This cord guide sits on the back of a hand and leads a 1.0 mm cord to the ring finger. It stands on a flat bar, 17 mm wide, whose 2.4 mm slot runs along the bar with captive M2 nuts beneath. The fitter must be able to slide it along the slot, aim it up to 25° either way and lock it with hand tools. The neighbouring guides stand about 23 and 27 mm away, centre to centre. In front, the cord swings down and sideways as the finger bends, to about 80° from the guide's axis in a fist, and presses on the guide's mouth with up to 50 N. A knot in the cord must come to rest inside when the finger is straight. One is needed per device, ten a year.

A cord that swings under load needs a rounded mouth, so the bore opens from 2.6 mm into a 12.2 mm bell along an arc of nearly 12 mm radius. The arc alone would end at 54° from the axis, and in a fist the cord would bend over a bare edge at the bell's rim. That edge is therefore rounded to a 1 mm radius, which leads the cord on to its 80°. The knot enters the bell and stops where it narrows.

I print it in PLA, standing on its rear face, which makes bore and bell round and smooth. The layers then lie across the tube, but 50 N × 9.5 mm at the tube's root is only about 3 MPa.

Two M2 screws 7 mm apart reach the bar's slot. The countersunk one is the pivot; the other locks through a 12 mm slot in the block, which allows about 34° each way. The block is 18 × 15 × 9 mm, narrow enough for the neighbours. Its tube hangs slightly below the base, so its underside is relieved for 4 mm to clear the bar's edge. A relief of 2.5 mm would be too short: turned toward the locking screw, the tube would strike the edge at about 23°, even with the edge's 0.5 mm chamfer, and so miss the 25° on that side. With 4 mm it turns about 30° before it strikes. A 0.8 mm slit runs along the top.

The part in FreeCAD (millimetres):

```python
"""Ring funnel."""

import math
import FreeCAD as App
import Part
from FreeCAD import Vector

M2_CLEAR = 2.4
M2_SINK = 4.5
FUNNEL_L, FUNNEL_W, FUNNEL_H, FUNNEL_CHAMFER = 18, 15, 9, (2, 3)
FUNNEL_AXIS, FUNNEL_BORE, FUNNEL_ENTRY, FUNNEL_SLIT, FUNNEL_SCREWS, FUNNEL_SLOT = 5.5, 2.6, 0.7, 0.8, 7, 12
TUBE_D, TUBE_END, TUBE_RELIEF = 12.6, 18.5, 4
MOUTH_D, MOUTH_BORE, MOUTH_LIP, MOUTH_FLARE, MOUTH_EDGE, MOUTH_ROUND = 15.4, 12.2, 3, 1.5, 1.2, 1


def block(x0, x1, y0, y1, z0, z1):
    """A box between two corners."""
    return Part.makeBox(x1 - x0, y1 - y0, z1 - z0, Vector(x0, y0, z0))


side = -1

half, front, (cy, cz) = FUNNEL_W / 2, FUNNEL_L / 2, FUNNEL_CHAMFER
section = [(-half, 0), (half, 0), (half, FUNNEL_H - cz), (half - cy / 2, FUNNEL_H), (cy - half, FUNNEL_H),
           (-half, FUNNEL_H - cz), (-half, 0)]
guide = Part.Face(Part.makePolygon([Vector(-front, y, z) for y, z in section])).extrude(Vector(FUNNEL_L, 0, 0))

along = Vector(0, 0, FUNNEL_AXIS), Vector(1, 0, 0)


def tube_point(x, r):
    """A point of the tube's profile, r above the axis."""
    return Vector(x, 0, FUNNEL_AXIS + r)


# tube, with the rim's two corners rounded
rim, lip = MOUTH_D / 2, TUBE_END - MOUTH_LIP
turn = math.atan2(rim - TUBE_D / 2, MOUTH_FLARE)
setback = MOUTH_EDGE * math.tan(turn / 2)
back, end, low = lip + setback, TUBE_END - MOUTH_EDGE, rim - MOUTH_EDGE
flare_end = tube_point(lip - setback * math.cos(turn), rim - setback * math.sin(turn))
lines = Part.makePolygon([tube_point(TUBE_END, low), tube_point(TUBE_END, 0), tube_point(front, 0),
                          tube_point(front, TUBE_D / 2), tube_point(lip - MOUTH_FLARE, TUBE_D / 2), flare_end])
back_round = Part.Arc(flare_end,
                      tube_point(back - MOUTH_EDGE * math.sin(turn / 2), low + MOUTH_EDGE * math.cos(turn / 2)),
                      tube_point(back, rim))
rim_line = Part.LineSegment(tube_point(back, rim), tube_point(end, rim))
end_round = Part.Arc(tube_point(end, rim),
                     tube_point(end + MOUTH_EDGE * math.sqrt(0.5), low + MOUTH_EDGE * math.sqrt(0.5)),
                     tube_point(TUBE_END, low))
tube = Part.Face(Part.Wire(lines.Edges + [back_round.toShape(), rim_line.toShape(), end_round.toShape()]))
guide = guide.fuse(tube.revolve(*along, 360)).removeSplitter()

# bore and bell
mouth, r = (TUBE_END, MOUTH_BORE / 2), FUNNEL_BORE / 2
points = [mouth, (TUBE_END, 0), (-front, 0), (-front, r + FUNNEL_ENTRY), (FUNNEL_ENTRY - front, r), (front, r)]
points = [Vector(x, y, FUNNEL_AXIS) for x, y in points]
dx, dy = mouth[0] - front, mouth[1] - r
bell_r = (dx ** 2 + dy ** 2) / (2 * dy)
mid = math.atan2(dy, dx)  # half the bell's sweep
bell = Part.Arc(points[-1],
                Vector(front + bell_r * math.sin(mid), r + bell_r * (1 - math.cos(mid)), FUNNEL_AXIS),
                points[0])
bore = Part.Face(Part.Wire(Part.makePolygon(points).Edges + [bell.toShape()]))
guide = guide.cut(bore.revolve(*along, 360))

mouth_edges = [e for e in guide.Edges
               if isinstance(e.Curve, Part.Circle)
               and abs(e.Curve.Radius - MOUTH_BORE / 2) < 1e-4
               and abs(e.Curve.Center.x - TUBE_END) < 1e-4]
guide = guide.makeFillet(MOUTH_ROUND, mouth_edges)  # in a fist the cord bends round this edge

# relief over the bar's front edge
guide = guide.cut(block(front, front + TUBE_RELIEF, -half, half, -TUBE_D, 0)).removeSplitter()
guide = guide.cut(block(-front, TUBE_END + 1, -FUNNEL_SLIT / 2, FUNNEL_SLIT / 2, FUNNEL_AXIS, 2 * FUNNEL_H))

# countersunk hole, 90 degrees
screw = Part.makeCylinder(M2_CLEAR / 2, FUNNEL_H, Vector(0, FUNNEL_SCREWS / 2, 0))
sink = Part.makeCone(0, M2_SINK / 2, M2_SINK / 2, Vector(0, FUNNEL_SCREWS / 2, FUNNEL_H - M2_SINK / 2))
guide = guide.cut(screw.fuse(sink))

# slot
sx, sy, sr = (FUNNEL_SLOT - M2_CLEAR) / 2, -FUNNEL_SCREWS / 2, M2_CLEAR / 2
a, b = Vector(-sx, sy - sr, 0), Vector(sx, sy - sr, 0)
c, d = Vector(sx, sy + sr, 0), Vector(-sx, sy + sr, 0)
slot = Part.Wire([Part.LineSegment(a, b).toShape(),
                  Part.Arc(b, Vector(sx + sr, sy, 0), c).toShape(),
                  Part.LineSegment(c, d).toShape(),
                  Part.Arc(d, Vector(-sx - sr, sy, 0), a).toShape()])
guide = guide.cut(Part.Face(slot).extrude(Vector(0, 0, FUNNEL_H)))

if side < 0:
    guide = guide.mirror(Vector(0, 0, 0), Vector(0, 1, 0))

result = guide
Part.show(result)
```
